This case keeps a thermal camera, 46 mm wide, 52 mm high and 86 mm long, dry as it tilts beside the head of a patrol robot. From the tilt axis at the camera's middle plane, a 46 mm hub with a gasket seats 34.2 mm inboard, with a 17 mm cable bore and four M4 screws on a 36 mm circle that also hold the camera's cradle inside; a front cap plugs 16 mm into the case from 123 mm ahead, sealed by an O-ring and held by two 3.5 mm screws from below; and a sun shield leaves 42.5 mm outboard and 37.5 mm above. It lives in sun, rain and hose splash, and we need 150 a year, plus 150 with the hub on the other side.

Every seam is a place for water, so the case is one seamless cup: apart from screw holes, only the front mouth and the hub's port are open, and each has its own seal. It is moulded over a core that leaves by the mouth. ASA stands sunlight without paint.

The cup is 248 mm long, so draft matters. At 0.6° each drafted wall moves in by about 2.6 mm toward the tail, measured from the line of draw. The mould's draw leans by the same angle, which keeps the wall under the hub square to the tilt axis; otherwise the camera would look askew.

Walls are 2.5 mm, except at the mouth's rim. The edges have radii of 10 mm on the hub's side and 19 mm outboard, so the O-ring lies round no sharp corner. At a square mouth the O-ring would stand about 0.5 mm proud of the inner edge, and could be cut as the cap goes in. So a lead-in about 2.5 mm long at 20° opens the mouth by 0.9 mm on each side, which leaves 1.6 mm of wall at the rim. The O-ring also passes the cap's two screw holes, so their inner edges are rounded by 0.3 mm after drilling.

The blank is symmetrical about its mid-height. Turned over, it serves the other side, and one mould makes all 300. The 18 mm port and the screw holes are drilled afterwards for each hand.

CAD program (build123d, mm):

```python
"""Left camera body. A seamless case: the bezel shuts its mouth on an O-ring, and the hub its port on a gasket."""

import math
from build123d import *

UP, DOWN, FORE, AFT, LEFT, RIGHT = (Vector(v) for v in ((0, 0, 1), (0, 0, -1), (1, 0, 0), (-1, 0, 0), (0, 1, 0), (0, -1, 0)))
CLEAR = {3: 3.4, 4: 4.5, 5: 5.5, 6: 6.6, 8: 9, 10: 10.2, 12: 13}
HEAD = (170, 102, 160)
CHEEK_GASKET_SQUEEZED = 0.8
SHAFT_BORE = 17
SHAFT_HUB_L = 14
SHAFT_HUB_CIRCLE = 36
CAMERA_Y = 105
CAMERA_NOSE = -137
CAMERA_HALF, CAMERA_LOW, CAMERA_TOP, CAMERA_WALL, BODY_TAIL, BODY_DRAFT = 41.5, -40, 36.5, 2.5, 125, 0.6
BODY_CORNERS, BODY_TAIL_R = (10, 19), 7  # toward the head and away from it
MOUTH_LEAD_L, MOUTH_LEAD_ANGLE, HOLE_ROUND = 2.5, 20, 0.3  # so that no edge cuts the O-ring on its way in
SPIGOT_SCREWS = [(5.5, -12), (5.5, 14)]
BEZEL_L = 14
TILT_HUB_Y = HEAD[1] / 2 + 5
HUB_SEAT_Y = TILT_HUB_Y + SHAFT_HUB_L + CHEEK_GASKET_SQUEEZED - CAMERA_Y


def at(point, axis=UP, across=None):
    """A place whose z lies along axis."""
    return Location(Plane(origin=point, x_dir=across, z_dir=axis))


def on_circle(d, count, first=45):
    return [(d / 2 * math.cos(math.radians(first + k * 360 / count)), d / 2 * math.sin(math.radians(first + k * 360 / count))) for k in range(count)]


def drill(places, d, depth):
    with Locations(*places):
        Cylinder(d / 2, depth, align=(Align.CENTER, Align.CENTER, Align.MAX), mode=Mode.SUBTRACT)


def face_of(corners, radius=0):
    """A polygon whose corners (x, y) or (x, y, r) are rounded."""
    area = sum(a[0] * b[1] - a[1] * b[0] for a, b in zip(corners, corners[1:] + corners[:1]))
    with BuildSketch() as sketch:
        Polygon(*[c[:2] for c in (corners if area > 0 else corners[::-1])], align=None)
        for x, y, *own in corners:
            if r := own[0] if own else radius:
                fillet(sketch.vertices().sort_by_distance((x, y, 0))[0], r)
    return sketch.sketch


def inset(corners, by):
    """An anticlockwise polygon with every side moved in."""
    moved = []
    for a, b, c in zip(corners[-1:] + corners, corners, corners[1:] + corners[:1]):
        u, v = (Vector(b) - Vector(a)).normalized(), (Vector(c) - Vector(b)).normalized()
        shift = Vector(-u.Y - v.Y, u.X + v.X) * (by / (1 + u.dot(v)))
        moved.append((b[0] + shift.X, b[1] + shift.Y))
    return moved


def handed(part, s):
    return part if s > 0 else mirror(part, Plane.XZ)


HUB_SCREWS = on_circle(SHAFT_HUB_CIRCLE, 4)
CAMERA_FACE = CAMERA_NOSE + BEZEL_L
BODY_PLANE = Plane(Pos(CAMERA_FACE - 2, HUB_SEAT_Y) * Rot(0, 0, -BODY_DRAFT) * Plane.YZ.location)
BODY_SCREWS = [at((CAMERA_FACE + x, y, CAMERA_LOW), DOWN) for x, y in SPIGOT_SCREWS]


def body_section(wall, along=0):
    """The body's outline this far from its plane, less wall."""
    by, wide, (near, far) = wall + along * math.tan(math.radians(BODY_DRAFT)), CAMERA_HALF - HUB_SEAT_Y, BODY_CORNERS
    corners = inset([(0, CAMERA_LOW), (wide, CAMERA_LOW), (wide, CAMERA_TOP), (0, CAMERA_TOP)], by)
    return face_of([(*corner, r - by) for corner, r in zip(corners, (near, far, far, near))])


def body_form(wall=0):
    """A drafted bar with rounded edges and a rounded tail; with wall, the room inside it."""
    with BuildPart() as form:
        extrude(BODY_PLANE * body_section(wall), BODY_TAIL - wall - BODY_PLANE.origin.X, taper=BODY_DRAFT)
        fillet(form.faces().sort_by(Axis.X)[-1].edges(), BODY_TAIL_R - wall)
        split(bisect_by=Plane.YZ.offset(CAMERA_FACE))
    return form.part


s = 1

with BuildPart() as body:
    add(body_form())
    add(body_form(CAMERA_WALL), mode=Mode.SUBTRACT)
    # The mouth's lead-in; it is cut 1 longer, to run out into the drafted room without a step
    rim = CAMERA_WALL - MOUTH_LEAD_L * math.tan(math.radians(MOUTH_LEAD_ANGLE))
    mouth = Plane(origin=(CAMERA_FACE, HUB_SEAT_Y, 0), x_dir=LEFT, z_dir=FORE)
    extrude(mouth * body_section(rim), MOUTH_LEAD_L + 1, taper=MOUTH_LEAD_ANGLE, mode=Mode.SUBTRACT)
    drill([at((0, HUB_SEAT_Y, 0), RIGHT)], SHAFT_BORE + 1, CAMERA_WALL)
    drill([at((x, HUB_SEAT_Y, z), RIGHT) for x, z in HUB_SCREWS], CLEAR[4], CAMERA_WALL)
    drill(BODY_SCREWS, 3.8, CAMERA_WALL + 1)
    curves = body.edges().filter_by(GeomType.LINE, reverse=True)
    fillet([curves.sort_by_distance((CAMERA_FACE + x, y, CAMERA_LOW + CAMERA_WALL))[0] for x, y in SPIGOT_SCREWS], HOLE_ROUND)  # the holes' inner edges

result = handed(body.part, s)
```
